Closes the end of an air cylinder at up to 8 bar. Lengths run outward from its inner face.

- Seat: 41.3 across; from 3.6 it opens by a cone, 30° to the axis, to a mouth of 42.
- Retaining ring DIN 472, 42 x 1.75: its inner face lies at 4.75 when loaded, and its lugs reach in to 30 across.
- O-ring: 38.5 x 1.5, in the 41.3 seat.
- The piston's polyurethane buffer, 24 x 17, strikes the inner face at each opening.
- Nothing beyond 9, the gripper's end face.
- Inward, the cone is the only stop.
- Taken out whenever the seals are changed. Workshop air and dust outside.
- 800 a year.

Eight bar on 41.3 mm makes 1,072 N, which the retaining ring takes. The cover itself is a plain disc, 4.6 thick. Carried at its rim, it bends to about 1.24 x 0.8 x 20.6² / 4.6² = 20 MPa, so aluminium is ample. I turn it from bar.

The spigot is 41.2 across and the flange 41.9, joined by a cone that lies on the body's own cone. That stops the cover inward without a separate shoulder. Between cone and ring 0.15 of end float remains, so the ring always snaps in.

The O-ring's groove starts 1.2 from the inner face and squeezes the cord by 20%.

Outside stands a boss of 25, well inside the ring's lugs, so the pliers have room. It ends at 8.5, half a millimetre below the end face.

The part in CadQuery (millimetres):

```python
"""Cylinder cover."""

import math
import cadquery as cq

SMALL_CHAMFER = 0.3
LEAD_IN = 0.5
COAT_ROOM = 0.04  # sealing bores are cut this much over size; the hard coat takes 0.03 of it
MOUTH_D = 42
COVER_SEAT_D = 41.3  # the air feed opens into it, clear of the piston seal, 41 across
COVER_LEAD_X, COVER_LEAD_ANGLE = 84.6, 30  # leads the O-ring in and stops the cover
COVER_X, COVER_T, COVER_PLAY, COVER_EDGE = 81, 4.6, 0.1, 0.2
COVER_BOSS_D, COVER_BOSS_X = 25, 89.5
CORD_GROOVE_W = 2.1
CORD_GROOVE_DEPTH = 1.2
CORD_LAND = 1.2
COVER_BOSS_Z = COVER_BOSS_X - COVER_X

CUT_SEAT_D = COVER_SEAT_D + COAT_ROOM

COVER_D, COVER_FLANGE_D = COVER_SEAT_D - COVER_PLAY, MOUTH_D - COVER_PLAY
COVER_CONE = [
    (d, COVER_LEAD_X - COVER_X + (d - CUT_SEAT_D) / 2 / math.tan(math.radians(COVER_LEAD_ANGLE)))
    for d in (COVER_D, COVER_FLANGE_D)
]
COVER_PROFILE = [
    (COVER_D - 2 * SMALL_CHAMFER, 0),
    (COVER_D, SMALL_CHAMFER),
    *COVER_CONE,
    (COVER_FLANGE_D, COVER_T - COVER_EDGE),
    (COVER_FLANGE_D - 2 * COVER_EDGE, COVER_T),
    (COVER_BOSS_D, COVER_T),
    (COVER_BOSS_D, COVER_BOSS_Z - LEAD_IN),
    (COVER_BOSS_D - 2 * LEAD_IN, COVER_BOSS_Z),
]

cover = (
    cq.Workplane("XZ")
    .polyline([(d / 2, z) for d, z in [(0, 0), *COVER_PROFILE, (0, COVER_BOSS_Z)]])
    .close()
    .revolve(360, (0, 0), (0, 1))
)

groove = (
    cq.Workplane("XY")
    .workplane(offset=CORD_LAND)
    .circle(MOUTH_D / 2)
    .circle(COVER_SEAT_D / 2 - CORD_GROOVE_DEPTH)
    .extrude(CORD_GROOVE_W)
)

result = cover.cut(groove)
```
